The shell described here closes the nitrogen-filled space over a wafer in a benchtop UV unit, and should be light, since one hand lifts it; 60 are made yearly, with no paint inside. From the centre of its top face, y to the rear, its open edge is bonded to a ring whose spigot, radius 218.8 mm, fits inside and whose shoulder lies 37.9 mm down, with 0.5 mm kept for glue. A hinge plate on top takes four M4 screws at x ±12.5, y 145 and 183, and a striker's M4 screw passes at (0, 183), needing flat metal to y 196; a front handle is held by two M4 screws at x ±57, parallel to y, 20.5 mm down. Catching a dropped lid puts 16 N·m in through the hinge plate.

A shallow round shell without a seam is a natural spinning, and 5052 is soft enough for it. At 2 mm thick it weighs about 1.0 kg.

The outside radius of 221 mm leaves 0.2 mm round the spigot. The depth of 37.4 mm stops 0.5 mm short of the shoulder, so the glue line takes up the variation in spun height.

The corner radius is 20 mm. It leaves the top flat out to 201 mm, past the striker's seat at 196 mm, and the wall is straight from 20 mm down, just above the centres of the handle's screws.

The seven holes are 4.5 mm, drilled in a jig after spinning, because holes would stretch in the process. The 16 N·m from the hinge is spread by the four plate screws, 38 mm apart fore and aft. Paint goes on the outside only.

CAD program (CadQuery, mm):

```python
"""Lid. Built as it is spun, crown down."""

from math import sqrt
import cadquery as cq

CLEAR = {3: 3.4, 4: 4.5, 5: 5.5}  # clearance holes
SHELL_R, WALL, CORNER = 221, 2, 20
LID_TOP = 244.5
RIM_Z = 200
LID_RING_Z = RIM_Z + 0.6
LID_BAND_H = 6
LID_BOND = 0.5  # glue line that takes up the spun height: the ring is bonded in a jig that holds the hinge bore
LID_H = LID_TOP - LID_RING_Z - LID_BAND_H - LID_BOND
HANDLE_X = 57
HANDLE_Z = 224
HANDLE_ROOT_Y = -sqrt(SHELL_R**2 - HANDLE_X**2)
HANDLE_HOLES = [(x, 0) for x in (-HANDLE_X, HANDLE_X)]
ARM_SCREWS = [(x, y) for x in (-12.5, 12.5) for y in (145, 183)]
STRIKER_Y = 183


def pan(height):
    """A spun shell that stands on z = 0, open at the top."""
    return (
        cq.Workplane("XY")
        .circle(SHELL_R)
        .extrude(height)
        .faces("<Z")
        .edges()
        .fillet(CORNER)
        .faces(">Z")
        .shell(-WALL)
    )


crown_holes = (
    cq.Workplane("XY")
    .pushPoints(ARM_SCREWS + [(0, STRIKER_Y)])
    .circle(CLEAR[4] / 2)
    .extrude(LID_H)
)
handle_holes = (
    cq.Workplane("XZ", origin=(0, HANDLE_ROOT_Y, LID_TOP - HANDLE_Z))
    .pushPoints(HANDLE_HOLES)
    .circle(CLEAR[4] / 2)
    .extrude(3 * WALL, both=True)
)

result = pan(LID_H).cut(crown_holes).cut(handle_holes)
```
